Two electrical boxes on a robot need their lids sealed against concrete dust and water jets. Each box's mouth is 220 x 148 mm outside, with a wall 6 mm thick. The flat steel lid is 4 mm thick and has the same outline with 12 mm corners. Four M6 screws at 198 x 126 mm hold it, each in a round post 17 mm across. A washer 12 mm across and 1.6 mm thick lies round each screw between post and lid, and sets the gap. Wiring fills the middle of the mouth, and traces of gear oil may get on the seal. The hall runs from 5 to 45 °C. We need 100 seals a year.

The seal is soft closed-cell NBR sponge 3 mm thick. The washers fix the gap at 1.6 mm at the screws, so it is squeezed by 47% there however hard they are tightened. NBR stands the oil. The seal is flat and is cut from sheet, without a mould.

Between the screws, solid NBR sheet 2 mm thick couldn't be relied on against water jets. Squeezed by 20%, it pushes back with about 1 N/mm², or 6 N on each mm of wall. Over the 198 mm between screws, half the lid's section, 74 x 4 mm, would bow under that by 1.4 mm if it turned freely at the screws, and by 0.3 mm if they held it rigidly. The whole squeeze would be only 0.4 mm, so the long sides would lose much of it in the middle. At 1.6 mm the sponge pushes back with no more than about 0.15 N/mm², so the lid bows by 0.2 mm at most and the sponge is still squeezed by about 39% there.

The outside follows the lid. Along the sides the band is 8 mm wide and covers the 6 mm wall with a little over. The holes are 12.4 mm, so the rubber lies round the washers and not under them.

Inside, the corners have a 42 mm radius, which carries the rubber round behind each screw with 7 mm left beyond the hole. Only the post presses on it there, and 2.3 mm of that shows beyond the washer's hole. This is the seal's narrowest contact and the place to look at first in a water test.

CAD program (CadQuery, mm):

```python
"""Box gasket."""

import cadquery as cq


def corners(dx, dy, x=0, y=0):
    return [(x + i * dx / 2, y + j * dy / 2) for i, j in ((-1, -1), (1, -1), (1, 1), (-1, 1))]


BOX_L = 220
BOX_W = 148
LID_SCREWS = corners(198, 126)
GASKET_T = 3  # soft closed-cell NBR sponge; the washers set it to 1.6
CLAMP_WASHER_D = 12  # ISO 7089 M6


opening = (
    cq.Workplane("XY")
    .rect(BOX_L - 16, BOX_W - 16)
    .extrude(GASKET_T)
    .edges("|Z")
    .fillet(42)
)

gasket = (
    cq.Workplane("XY")
    .rect(BOX_L, BOX_W)
    .extrude(GASKET_T)
    .edges("|Z")
    .fillet(12)
    .cut(opening)
    .faces(">Z")
    .workplane(origin=(0, 0, GASKET_T))
    .pushPoints(LID_SCREWS)
    .hole(CLAMP_WASHER_D + 0.4)
)

result = gasket
```
